The filter canister of a pool robot is lifted out from above and rinsed. Datum: middle of the inlet neck, at the level on which the canister stands; y runs rearward, in mm.

- Inlet neck: 151 x 27 outside, rising 9. Dirty water enters through it.
- Room: 172 x 59 at the foot, from y -28.8 to 30.8; 186 wide, from y -44 to 34, at 81 up; wider above.
- A lid closes it 222 up. The lid turns on 4 mm pins at x ±58, y -82, 208 up, in eyes 3.4 wide.
- A latch, 16 wide, hooks under the rear rim at about y 37.
- A rubber flap, 152 x 34, closes the inlet inside. Three screws hold it, 50 apart, at y -11.5.
- Hold at least 2.5 litres and 1 kg of wet debris; keep back 0.1 mm.
- Chlorinated water; 20,000 a year.

Debris settles, so the inlet must end above the floor of the canister. A throat rises 38 mm from the foot and opens 146 x 20 mm under the flap. Its chamfered mouth finds the neck when the canister is lowered.

The body grows from 171 x 58 mm at the foot to 176 x 100 mm at the rim. It drops in easily, releases from the mould and holds about 2.6 litres.

All four walls have windows backed by 100 micron mesh. The mesh lies on the inner side, where it rinses clean, and is laid in the mould so that no glue or frame is needed. Bars 7 mm wide support it.

The rim has a 3 mm lip. At the rear its underside slopes by 10 degrees, so a load draws the latch in. Pairs of lugs hold the hinge pins on both sides of the lid's eyes.

PP resists chlorine and is light. Walls are 2 mm, injection moulded.

The model, in CadQuery:

```python
"""Canister. z up, y rearward; the brief's datum, the middle of the neck at the canister's foot, lies at (0, -20, 28) here."""

import math
import cadquery as cq

WALL = 2.5
DRAFT = 0.6
SMALL_PILOT = 2.3
SMALL_BOSS = 6.5
PIN_PRESS = 3.95
INLET_Y = -20
NECK = (146, 22)
FLAP_SCREW_PITCH = 50
FLAP_BOSS = 9
HINGE_X = 58
HINGE_Y = -102
HINGE_Z = 236
LUG_R = 5
LUG_T = 3.4
LATCH_LEG = 24
LATCH_SLOPE = 10
CAN_Z, CAN_HALF, CAN_FRONT, CAN_REAR = (28, 250), (85.5, 88), (-48, -86), (10, 14.5)
CAN_WALL, CAN_LIP, CAN_CORNER, THROAT_Z, THROAT_Y, THROAT_LEAD, FLAP_SCREW_Y = 2, 3, 8, 66, (-27.2, -7), 1.8, -31.5
MESH_T, MESH_Z, MESH_HALF, MESH_BAR, MESH_LAP = 0.4, (72, 208), 75, 7, 4
SIDES = (-1, 1)


def lean(height, angle=DRAFT):
    return height * math.tan(math.radians(angle))


def rectangle(half, y, radius):
    """A rounded rectangle, centred in x, from front to rear."""
    front, rear = y
    return cq.Sketch().push([(0, (front + rear) / 2)]).rect(2 * half, rear - front).reset().vertices().fillet(radius)


def neck_outline(grow):
    half_depth = NECK[1] / 2 + grow
    return rectangle(NECK[0] / 2 + grow, (INLET_Y - half_depth, INLET_Y + half_depth), 4 + grow)


def prism(sketch, start, end, draft=0.0):
    """The sketch drawn up from start to end; it narrows by the draft."""
    return cq.Workplane("XY", origin=(0, 0, start)).placeSketch(sketch).extrude(end - start, taper=draft)


def row(count, pitch):
    return [pitch * (k - (count - 1) / 2) for k in range(count)]


def can_section(z, inset=0.0):
    """Half width, front and rear of the canister at that height."""
    share = (z - CAN_Z[0]) / (CAN_Z[1] - CAN_Z[0])
    half, front, rear = (a + (b - a) * share for a, b in (CAN_HALF, CAN_FRONT, CAN_REAR))
    return half - inset, front + inset, rear - inset


def can_outline(z, inset=0.0):
    half, front, rear = can_section(z, inset)
    return rectangle(half, (front, rear), CAN_CORNER - inset)


def can_body(inset=0.0):
    low, high = (can_outline(z + inset, inset).moved(cq.Location((0, 0, z + inset))) for z in CAN_Z)
    return cq.Workplane("XY").placeSketch(low, high).loft(ruled=True)


def throat(inset=0.0):
    return prism(neck_outline(WALL + 1 + CAN_WALL - inset), CAN_Z[0] + 1 - inset, THROAT_Z - inset, DRAFT)


def flap_posts(d, z0, z1):
    """Round posts or core pins at the flap screws, d across at the top, that narrow downward by the draft."""
    height = z0 - z1
    cone = cq.Solid.makeCone(d / 2, d / 2 - lean(height), height, cq.Vector(0, 0, z0), cq.Vector(0, 0, -1))
    return cq.Workplane("XY").pushPoints(FLAP_SCREWS).eachpoint(lambda loc: cone.moved(loc))


def mesh_walls():
    """Plane, mesh corners and upright bars of the front, rear, left and right wall.

    The planes are the inner faces; each normal points outward, from the foot of the mesh.
    """
    (half, front, rear), (high_half, high_front, high_rear) = (can_section(z, CAN_WALL) for z in MESH_Z)
    rise, z = MESH_Z[1] - MESH_Z[0], MESH_Z[0]
    corners = [(-MESH_HALF, 0), (MESH_HALF, 0), (MESH_HALF, rise), (-MESH_HALF, rise)]
    bars = row(3, MESH_HALF / 2)
    walls = [
        (cq.Plane((0, front, z), (1, 0, 0), (0, -rise, high_front - front)), corners, bars),
        (cq.Plane((0, rear, z), (-1, 0, 0), (0, rise, rear - high_rear)), corners, bars),
    ]
    (_, front, rear), (_, high_front, high_rear) = (can_section(z, CAN_CORNER + 1) for z in MESH_Z)
    for side in SIDES:
        plane = cq.Plane((side * half, 0, z), (0, side, 0), (side * rise, 0, half - high_half))
        corners = [(side * front, 0), (side * rear, 0), (side * high_rear, rise), (side * high_front, rise)]
        walls.append((plane, corners[::side], []))
    return walls


def mesh_windows(plane, corners, bars):
    """The windows behind the mesh of that wall, drawn outward and level."""
    rise = MESH_Z[1] - MESH_Z[0]
    outline = cq.Wire.makePolygon([cq.Vector(x, y, 0) for x, y in corners], close=True).offset2D(-MESH_LAP)[0]
    sketch = cq.Sketch().face(outline).push([(0, rise * k / 3) for k in (1, 2)]).rect(200, MESH_BAR, mode="s")
    if bars:
        sketch = sketch.push([(x, rise / 2) for x in bars]).rect(MESH_BAR, rise, mode="s")
    place = plane.location * cq.Location((0, 0, 0.1))
    way = cq.Vector(plane.zDir.x, plane.zDir.y, 0).normalized() * 4
    return cq.Workplane("XY").newObject([cq.Solid.extrudeLinear(face.moved(place), way) for face in sketch])


FLAP_SCREWS = [(x, FLAP_SCREW_Y) for x in row(3, FLAP_SCREW_PITCH)]
LIP_Y = CAN_REAR[1] + CAN_LIP


def on_lip(y):
    """A point under the canister's rear lip, which slopes so that a load draws the latch in."""
    return y, CAN_Z[1] - CAN_LIP - lean(y - CAN_REAR[1], LATCH_SLOPE)


HINGE_LUG_TOP = [(CAN_FRONT[1] - CAN_LIP, CAN_Z[1] - 1), (HINGE_Y - LUG_R, HINGE_Z + LUG_R - 1)]


def hinge_lugs():
    top, foot = CAN_Z[1], MESH_Z[1] + 4
    cheek = (
        cq.Workplane("YZ")
        .polyline([
            (CAN_FRONT[1] + 0.5, top - 1),
            *HINGE_LUG_TOP,
            (HINGE_Y - LUG_R + 0.2, HINGE_Z - LUG_R),
            (can_section(foot)[1] + 1, foot),
        ])
        .close()
        .extrude(80, both=True)
    )
    places = [(side * (HINGE_X + step * (LUG_T + 0.5)), 0) for side in SIDES for step in SIDES]
    return (
        cq.Workplane(cq.Plane((0, -95, top), (1, 0, 0), (0, 0, -1)))
        .pushPoints(places)
        .rect(LUG_T, 50)
        .extrude(top - foot + 1, taper=DRAFT)
        .intersect(cheek)
    )


def make_canister():
    top = CAN_Z[1]
    latch_lip = (
        cq.Workplane("YZ")
        .polyline([on_lip(CAN_REAR[1] - 1), on_lip(LIP_Y), (LIP_Y, top - 1), (CAN_REAR[1] - 1, top - 1)])
        .close()
        .extrude(LATCH_LEG / 2 + 2, both=True)
    )
    can = (
        can_body()
        .union(prism(can_outline(top, -CAN_LIP), top - CAN_LIP, top))
        .union(latch_lip)
        .union(hinge_lugs())
        .cut(can_body(CAN_WALL))
    )

    can = (
        can.union(throat())
        .cut(throat(CAN_WALL))
        .cut(prism(neck_outline(WALL + 1 + THROAT_LEAD), CAN_Z[0], CAN_Z[0] + THROAT_LEAD + 0.5, 45))
        .cut(prism(rectangle(NECK[0] / 2, THROAT_Y, 6), THROAT_Z - 5, THROAT_Z + 1))
        .union(flap_posts(SMALL_BOSS + 0.7, THROAT_Z - 1, THROAT_Z - FLAP_BOSS))
        .cut(flap_posts(SMALL_PILOT, THROAT_Z, THROAT_Z - FLAP_BOSS))
    )

    for plane, corners, bars in mesh_walls():
        mesh = cq.Workplane(plane).workplane(offset=-0.5).polyline(corners).close().extrude(MESH_T + 0.5)
        can = can.cut(mesh_windows(plane, corners, bars)).cut(mesh)

    hinge_hole = cq.Workplane("YZ", origin=(HINGE_X - 7, HINGE_Y, HINGE_Z)).circle(PIN_PRESS / 2).extrude(17)
    return can.cut(hinge_hole).cut(hinge_hole.mirror("YZ"))


result = make_canister()
```
